The port wing of a drone plugs onto this end rib of the body. Datum in mm: x from the centre line, s behind the nose, z from the wing plane.

- Body foam ends at x = 284; the wing's rib starts at x = 298. The wing section runs from s = 238 to 776, about 30 above and 25 below z = 0.
- Bonded sleeves: 22 mm at s = 555, 14 mm at s = 628, both at z = 0. Wing lift on them: 180 N, acting at x = 660. Inboard, the body's plywood frame holds both at x = 83.
- Connector, 14 x 7, at s = 442, z = -13.
- A 6 mm lock pin enters at s = 469, z = 0. It is caught by a slider, 24 wide and 3 thick, at x = 278, which moves 2.5 vertically and is sprung upward. The slider has a 15 mm wide slot, z = 11.1 to 15.9, and a heel at z = -14.4. Guide it, stop it and seat its spring.
- Foam pocket for the slider: s = 454 to 484, from x = 273.7.
- Outdoors, in sun. 1,000 a year.

Sleeves, connector and latch must keep their places to a few tenths, which foam cannot do. One ASA moulding locates them all and stands the sun.

It is a tray, 14 mm deep, with 1.8 mm walls and a 2 mm web on the wing side, so the wing meets a flat face. Eight cross stiffeners, 1.4 mm thick, back the web. A boss supports the 22 mm sleeve over the full depth. Levered about the frame at x = 83, the lift can load it with 180 x 577 / 215 = 480 N: on 14 x 22 mm that is 1.6 MPa, which ASA bears easily.

The latch guide grows 22 mm inboard from the web. Its channel is 24.2 mm wide at the web and, with its draft, leaves the slider about 0.3 mm each side. The channel's floor seats the spring and stops the heel. A 14 mm wide peg in the slider's slot stops it at the top.

The pin's hole is 6.3 mm and widens inboard. The walls and the guide are drafted along the span, so the rib leaves a plain two-part mould.

The model, in build123d:

```python
"""Left body rib.

x runs to starboard, y forward (y = -s) and z up from the wing plane. The rib is drawn on the starboard side and mirrored at the end, so it lies at negative x.
"""

import functools
import math
from bisect import bisect
from build123d import *

once = functools.cache
GLUE = 0.1  # bond line
DRAFT = 1
LEADING = [(47, 0), (48, 16), (52, 32), (73, 63), (114, 113), (158, 159), (200, 192), (245, 217), (298, 245), (400, 298), (950, 585),
           (1040, 634), (1075, 661), (1100, 690), (1122, 735), (1138, 790), (1147, 850), (1150, 890)]
TRAILING = [(8, 1183), (28, 1175), (48, 1148), (63, 1105), (81, 1042), (102, 972), (135, 893), (181, 826), (223, 792), (260, 779), (285, 776),
            (320, 781), (400, 796), (1000, 909), (1080, 923), (1125, 931), (1142, 930), (1150, 920)]
WING_FOIL = (0.168, 1.45, 0.122, 1.1)  # height and run-out of the upper, then of the lower surface: 10 per cent, reflexed
EDGE = 1.5  # half the thickness of a trailing edge
MAIN_S = 555
MAIN_D = 20
REAR_S = 628
REAR_D = 12
JOINT_X, RIB, RIB_WALL, RIB_WEB = 298, 14, 1.8, 2
BODY_END = JOINT_X - RIB
RIB_STIFFENERS = (300, 340, 410, 512, 590, 614, 642, 690)
LATCH_X = 278
LATCH_S = 469
LATCH_PLATE = 3
LATCH_WIDTH = 24
LATCH_LEDGE = -17
LATCH_PEG = 14
LATCH_PEG_Z = 12
PIN_D = 6
PLUG, PLUG_S, PLUG_Z = (14, 7, 16), 442, -13  # three-pin root connector


def curve(rows):
    """A smooth function through rows (x, a, b, ...) that never overshoots them, and runs on straight past both ends."""
    xs = [r[0] for r in rows]
    rates = [[(q - p) / (b[0] - a[0]) for p, q in zip(a[1:], b[1:])] for a, b in zip(rows, rows[1:])]
    slopes = [rates[0], *([2 * p * q / (p + q) if p * q > 0 else 0 for p, q in zip(a, b)] for a, b in zip(rates, rates[1:])), rates[-1]]

    def value(x):
        k = min(max(bisect(xs, x) - 1, 0), len(rows) - 2)
        h = xs[k + 1] - xs[k]
        t = min(max((x - xs[k]) / h, 0), 1)
        past = x - xs[k] - t * h
        out = [(1 + 2 * t) * (1 - t) ** 2 * a + t * (1 - t) ** 2 * h * p + t * t * (3 - 2 * t) * b + t * t * (t - 1) * h * q + past * (q if t else p)
               for a, b, p, q in zip(rows[k][1:], rows[k + 1][1:], slopes[k], slopes[k + 1])]
        return out if len(out) > 1 else out[0]
    return value


leading = curve(LEADING)
trailing = curve(TRAILING)


def tan(degrees):
    return math.tan(math.radians(degrees))


def spot(x, s, z=0):
    return Vector(x, -s, z)


def fair(points):
    return Edge.make_spline(points, parameters=list(range(len(points))))


def outline(corners):
    """A face in XY through corners (x, y) or (x, y, radius)."""
    turning = sum(a[0] * b[1] - a[1] * b[0] for a, b in zip(corners, [*corners[1:], corners[0]]))
    with BuildSketch() as sketch:
        Polygon(*[c[:2] for c in corners[::1 if turning > 0 else -1]], align=None)
        for x, y, radius in (c for c in corners if len(c) > 2 and c[2]):
            fillet(sketch.vertices().sort_by_distance((x, y, 0))[0], radius)
    return sketch.face()


def prism(face, low, high):
    return Solid.extrude(Pos(0, 0, low) * face, (0, 0, high - low))


def tapered(face, height, draft=DRAFT):
    """A face in XY drawn up, or down for a negative height, narrowing by the draft."""
    solid = Solid.extrude_taper(face, (0, 0, abs(height)), draft)
    return solid if height > 0 else solid.mirror(Plane.XY)


def rod(start, end, d, end_d=None):
    start, end = Vector(start), Vector(end)
    plane, length = Plane(start, z_dir=end - start), (end - start).length
    return Solid.make_cone(d / 2, end_d / 2, length, plane) if end_d else Solid.make_cylinder(d / 2, length, plane)


def foil_height(foil, chord, f, side):
    k, n = foil[:2] if side > 0 else foil[2:]
    return side * math.sqrt(f) * (k * chord * (1 - f) ** n + EDGE)


def airfoil(nose, tail, foil, grow=0, upto=1):
    """A section from nose to tail, with its thickness along z; grow offsets it, and upto cuts it off at that share of the chord."""
    nose, run = Vector(nose), Vector(tail) - Vector(nose)
    points = []
    for k in range(8, -9, -1):
        f, near = upto * (k / 8) ** 2, upto * (k / 8) ** 2 * 0.999
        high = foil_height(foil, run.length, f, k or 1) / max(abs(k), 1)
        rise = high - foil_height(foil, run.length, near, k or 1) / max(abs(k), 1)
        normal = (Vector(0, 0, math.copysign((f - near) * run.length, k)) - run.normalized() * (rise * k / abs(k))).normalized() if k else -run.normalized()
        points.append(nose + run * f + Vector(0, 0, high) + normal * grow)
    return Wire([fair(points), Edge.make_line(points[-1], points[0])])


def rib_blank(x0, start, end, wall=0):
    """The skin of a rib whose inboard face is at x0, from start to end; it narrows outboard, for draft. With a wall, the room inside."""
    tail = trailing(x0 + RIB / 2) + 0.5
    return Solid.make_loft([airfoil(spot(x, leading(x0) + (x - x0) * 0.53), spot(x, tail - (x - x0) * tan(DRAFT)), WING_FOIL,
                                    0.6 - (x - x0) * tan(1.2) - wall, 0.98 if wall else 1) for x in (start, end)], ruled=True)


def across(solid, x, s=0, z=0):
    """Stands a solid that was drawn up from XY on the plane at x, pointing inboard; its x runs aft and its y up."""
    return Plane(spot(x, s, z), x_dir=(0, -1, 0), z_dir=(-1, 0, 0)) * solid


def rib_holes(x0, grow=0):
    web = x0 + RIB + 0.5
    plug = outline([(i * (PLUG[0] / 2 + GLUE + grow), j * (PLUG[1] / 2 + GLUE + grow)) for i, j in ((1, 1), (-1, 1), (-1, -1), (1, -1))])
    pin = PIN_D + (0.3 if x0 < JOINT_X else 0)
    return [rod(spot(web, MAIN_S), spot(x0 - 1, MAIN_S), MAIN_D + 2.1 + 2 * grow, MAIN_D + 2.4 + 2 * grow),
            rod(spot(web, REAR_S), spot(x0 - 1, REAR_S), REAR_D + 2.2 + 2 * grow),
            rod(spot(web, LATCH_S), spot(x0 - 6, LATCH_S), pin + 2 * grow, pin + 2 * grow + 0.4 if x0 < JOINT_X else None),
            across(prism(plug, 0, RIB + 1.5), web, PLUG_S, PLUG_Z)]


def rib(x0, pin_boss_end):
    """A tray with its web outboard, a boss for the main sleeve and one for the lock pin, and cross stiffeners."""
    web = x0 + RIB - RIB_WEB
    with BuildPart() as room:
        add(rib_blank(x0, x0 - 1, web, RIB_WALL))
        stiffener = outline([(0.7, 40), (-0.7, 40), (-0.7, -40), (0.7, -40)])
        add([across(tapered(stiffener, RIB - 2, 0.6), web + 0.5, s) for s in RIB_STIFFENERS], mode=Mode.SUBTRACT)
    with BuildPart() as tray:
        add(rib_blank(x0, x0, x0 + RIB))
        add(room.part, mode=Mode.SUBTRACT)
        add(rod(spot(web + 1, MAIN_S), spot(x0 + 0.5, MAIN_S), MAIN_D + 6, MAIN_D + 5.6))
        add(rod(spot(web + 1, LATCH_S), spot(pin_boss_end, LATCH_S), PIN_D + 4.4, PIN_D + 3.9))
    return tray.part


@once
def make_right_body_rib():
    root, reach = JOINT_X - 1, JOINT_X - 1 - (LATCH_X - 4)
    inner, outer = LATCH_WIDTH / 2 + 0.1, LATCH_WIDTH / 2 + 2
    with BuildPart() as piece:
        add(rib(BODY_END, LATCH_X + LATCH_PLATE / 2 + 0.2))
        # guide, spring seat and stop peg of the latch
        guide = outline([(outer, 16), (inner, 16), (inner, LATCH_LEDGE + 0.2), (-inner, LATCH_LEDGE + 0.2), (-inner, 16), (-outer, 16),
                         (-outer, LATCH_LEDGE - 1.7), (outer, LATCH_LEDGE - 1.7)])
        add(across(tapered(guide, reach, 0.6), root, LATCH_S))
        peg = outline([(i * LATCH_PEG / 2, j * 1.1) for i, j in ((1, 1), (-1, 1), (-1, -1), (1, -1))])
        add(across(tapered(peg, reach - 1, 0.6), root, LATCH_S, LATCH_PEG_Z))
        add(rib_holes(BODY_END), mode=Mode.SUBTRACT)
    return piece.part


part = make_right_body_rib()

with BuildPart() as piece:
    add(part)
    mirror(about=Plane.YZ, mode=Mode.REPLACE)

result = piece.part
```
